Sixty thousand of these a year tighten the pipe joints of an outdoor air valve. Each screws onto a cast aluminium spigot with an M40 x 1.5 thread, which is full from 6.2 to 21 mm behind the spigot's end face, and the valve's body begins at 24.5 mm. In front, a loose steel cup, 38 mm across and 7 mm long, has its outer face 5.8 mm ahead of the spigot's end when finger tight; the part must push it 1.5 mm back with about 1.9 kN, at 15 N m from a gloved hand or a strap wrench, while a 26.7 mm pipe passes through.

A part that is turned by hand wants ribs, and casting gives them at no extra work. So it is cast in A380 in a two-part die, with eight half-round ribs along the pull, and then bored and threaded on a lathe. Over the ribs it measures 57 mm at the back, where 15 N m takes 15/0.0285 = 530 N, which calls for the strap wrench.

A 3.5 mm flange with a 28 mm hole bears on the cup and clears the pipe. Behind it a relief, 40.4 mm across and 4 mm long, gives the threading tool room to run out.

At 28.5 mm long, the nut has 12.5 mm of full thread engaged when finger tight and 14 mm after one more turn. Its back then lies 20.7 mm behind the spigot's end, clear of the body.

Aluminium on aluminium can seize, so the thread needs anti-seize paste.

The part in CadQuery (millimetres):

```python
"""Nut, from its outer face at z = 0, with z pointing back to the valve's body; finger tight, the spigot's end lies at z = 9.3."""

import math

import cadquery as cq

BLEND = 0.8
THREAD_D = 40
NUT_L, NUT_FACE_R, NUT_BACK_R, NUT_HOLE, NUT_FLANGE, NUT_EDGE, NUT_LEAD = 28.5, 24.6, 25.2, 28, 3.5, 1.2, 0.3
NUT_RELIEF_D, NUT_RELIEF_L, NUT_CHAMFER = 40.4, 4, 0.5
RIBS = 8
RIB_CIRCLE_R = 24.4
RIB_START = 4
RIB_NOSE_R = 3.6
RIB_BACK_R = 4.1


def turned(*corners):
    """A solid of revolution about z through (r, z) corners."""
    return cq.Workplane("XZ").polyline(corners).close().revolve(360, (0, 0), (0, 1))


def is_rib_root(edge):
    """Whether an edge is where a rib meets the wall of the nut."""
    middle = edge.positionAt(0.5)
    return (
        edge.geomType() != "LINE"
        and RIB_START - 0.01 < middle.z < NUT_L - 0.01
        and math.hypot(middle.x, middle.y) < NUT_BACK_R
    )


def nut_shell():
    """The nut before it is hollowed."""
    shell = (
        turned((0, 0), (NUT_FACE_R, 0), (NUT_BACK_R, NUT_L), (0, NUT_L))
        .faces("<Z").edges().fillet(NUT_EDGE)
    )
    rib = (
        turned((0, RIB_START), (RIB_NOSE_R, RIB_START), (RIB_BACK_R, NUT_L), (0, NUT_L))
        .faces("<Z").edges().fillet(NUT_EDGE)
        .rotate((0, 0, 0), (0, 0, 1), 180)
        .translate((RIB_CIRCLE_R, 0, 0))
    )
    for i in range(RIBS):
        shell = shell.union(rib.rotate((0, 0, 0), (0, 0, 1), (i + 0.5) * 360 / RIBS))
    return shell.edges().filter(is_rib_root).fillet(BLEND)


relief, sink = NUT_FLANGE + NUT_RELIEF_L, THREAD_D / 2 + NUT_CHAMFER
bore = turned(
    (0, 0), (NUT_HOLE / 2 + NUT_LEAD, 0), (NUT_HOLE / 2, NUT_LEAD), (NUT_HOLE / 2, NUT_FLANGE),
    (NUT_RELIEF_D / 2, NUT_FLANGE), (NUT_RELIEF_D / 2, relief),
    (THREAD_D / 2, relief), (THREAD_D / 2, NUT_L - NUT_CHAMFER), (sink, NUT_L), (0, NUT_L),
)

result = nut_shell().cut(bore)
```
